One vacuum ejector on a carton gripper has to serve eight suction cups. Design the block that splits its suction into eight hoses, each on a push-in fitting with a G1/8 thread 6 mm long and a 13 mm hexagon.

The block lies on top of the ejector inside a box section. Above the ejector 38 mm are free. Take the ejector's suction hole, Ø8 with an O-ring round it, as zero, and y along the ejector. Two M5 screws come up through the ejector at x 9, y -56 and at x -9, y 31, stand 8 mm out of its top, and hold both together. Hoses can leave on both long sides.

The vacuum is 0.6 bar, and cardboard dust may be drawn in. Two blocks per gripper, 600 a year.

A square bar of 30 mm fits under the 38 mm of height and gives two long sides for four ports each. It is 6061, sawn to 134 mm and anodised.

One gallery of Ø10 runs lengthwise from one end and is closed there with an M12 plug, which also lets dust be cleaned out. The G1/8 ports are drilled from both sides until they meet it, so opposite ports share one place along the bar.

The ports are 26 mm apart, twice the fitting's hexagon, and 34 mm apart where the suction hole rises between them. The screw threads lie 9 mm off the centre line and between ports or beyond them, so they miss both gallery and ports and cannot leak.

All holes are drilled and tapped in a jig.

CAD program (FreeCAD, mm):

```python
"""Manifold: y runs along the bar, with the ejector's suction hole at y 199; z runs up from the bar's middle, so the ejector's top is at z -15."""

import FreeCAD as App
import Part
from FreeCAD import Vector
from math import radians, tan

M5_PITCH, M12_PITCH = 0.8, 1.5
G18, G18_PITCH = 9.73, 0.907  # ISO 228 G1/8
TAP_ROOM = 2.5  # pitches under the tap
X, Y, Z = Vector(1, 0, 0), Vector(0, 1, 0), Vector(0, 0, 1)


def turned(profile, at, side, out):
    """A profile of corners (r, z), revolved about the direction out of the face."""
    points = [at + side * r + out * z for r, z in profile]
    return Part.Face(Part.makePolygon(points + points[:1])).revolve(at, out, 360)


def drilled(at, side, out, d, depth):
    tip = d / 2 / tan(radians(118 / 2))
    return turned([(0, -depth - tip), (d / 2, -depth), (d / 2, 0), (0, 0)], at, side, out)


def tapped(at, side, out, d, depth, pitch):
    drill = round(d - pitch + 0.01, 1)
    deep = depth + TAP_ROOM * pitch
    tip = drill / 2 / tan(radians(118 / 2))
    return turned([(0, -deep - tip), (drill / 2, -deep), (drill / 2, -depth), (d / 2, -depth), (d / 2, 0), (0, 0)], at, side, out)


MANIFOLD = 30
MANIFOLD_FROM = 116
MANIFOLD_TO = 250
MANIFOLD_PORTS = (130, 156, 182, 216)
EJECTOR_SCREWS, SUCTION_AT = [(9, 143), (-9, 230)], (0, 199)

manifold = Part.makeBox(MANIFOLD, MANIFOLD_TO - MANIFOLD_FROM, MANIFOLD, Vector(-MANIFOLD / 2, MANIFOLD_FROM, -MANIFOLD / 2))

# gallery and suction port
end = Vector(0, MANIFOLD_TO, 0)
cuts = [
    drilled(end, X, Y, 10, MANIFOLD_TO - MANIFOLD_PORTS[0] + 6),
    drilled(Vector(*SUCTION_AT, -MANIFOLD / 2), X, -Z, 8, 13),
]

# gallery plug
cuts.append(tapped(end, X, Y, 12, 15, M12_PITCH))

# hose ports
for way in (1, -1):
    for y in MANIFOLD_PORTS:
        cuts.append(tapped(Vector(way * MANIFOLD / 2, y, 0), Y, X * way, G18, 9, G18_PITCH))

# ejector screws
for x, y in EJECTOR_SCREWS:
    cuts.append(tapped(Vector(x, y, -MANIFOLD / 2), X, -Z, 5, 9.5, M5_PITCH))

for cut in cuts:
    manifold = manifold.cut(cut)

result = manifold
Part.show(result)
```
